Three of these in each craft, 360 a year, set the blade pitch of a small tail rotor.

- Each one joins a pin on a sliding spider to a pin on a blade grip's arm. The pins are parallel, and 17.05 mm apart.
- Both pins are brass bushes, 3 mm outside and 2.5 mm long, clamped by M2 screws whose heads are 3.8 mm across.
- Motion: the spider slides 4 mm each way and the grip turns 17 degrees each way, many times a second.
- Load: 60 N along the part if the pitch servo stalls, far less in flight.
- The rotor turns at 5,500 rpm with these parts about 19 mm from its axis, so mass and imbalance count.
- Dusty air. Oil would be flung off and would hold grit.

Running without oil on brass bushes points to acetal: it slides dry, and it is light enough that three links 19 mm out hardly load the rotor. It also needs no bearings of its own.

The link is a flat slot shape, cut by laser from sheet, with both holes reamed afterwards. The centres are 17.05 mm apart. It is 2.3 mm thick on bushes 2.5 mm long, so the screws clamp the bushes and the link keeps 0.2 mm of side play. The holes are 3.1 mm, a running fit on the 3 mm bushes.

At 6 mm wide there are 1.45 mm of wall round each hole. A stalled servo then makes 60 / (2.9 × 2.3) = 9 MPa, a small share of what acetal bears. The screw heads are 0.7 mm wider than the holes, so the link can't slip over them.

The part in FreeCAD (millimetres):

```python
"""Tail link."""

import FreeCAD as App
import Part
from FreeCAD import Vector

X = Vector(1, 0, 0)
Z = Vector(0, 0, 1)
TAIL_X = -66
TAIL_PITCH = 8
TAIL_GRIP_FROM = 10.5
TAIL_ARM = 14
TAIL_TAB = 3
SPIDER_X = -47


def holes(shape, spots, d, depth):
    for spot in spots:
        shape = shape.cut(Part.makeCylinder(d / 2, depth, spot - Z * depth))
    return shape


SPIDER_Z = SPIDER_X - TAIL_X  # along the shaft, from the hub toward the boom
SPIDER_PIN = Vector(TAIL_GRIP_FROM + TAIL_TAB, -TAIL_ARM, 0)


def tail_arm_pin():
    """The pin of a tail grip's arm, in the tail rotor's frame."""
    return App.Rotation(X, -TAIL_PITCH).multVec(SPIDER_PIN)


TAIL_LINK = (SPIDER_PIN + Z * SPIDER_Z - tail_arm_pin()).Length

r = 6 / 2
slot = Part.Wire([
    Part.LineSegment(Vector(0, -r, 0), Vector(TAIL_LINK, -r, 0)).toShape(),
    Part.Arc(Vector(TAIL_LINK, -r, 0), Vector(TAIL_LINK + r, 0, 0), Vector(TAIL_LINK, r, 0)).toShape(),
    Part.LineSegment(Vector(TAIL_LINK, r, 0), Vector(0, r, 0)).toShape(),
    Part.Arc(Vector(0, r, 0), Vector(-r, 0, 0), Vector(0, -r, 0)).toShape(),
])
link = Part.Face(slot).extrude(Z * 2.3)
link = holes(link, [Vector(x, 0, 2.3) for x in (0, TAIL_LINK)], 3.1, 2.3)

result = link
Part.show(result)
```
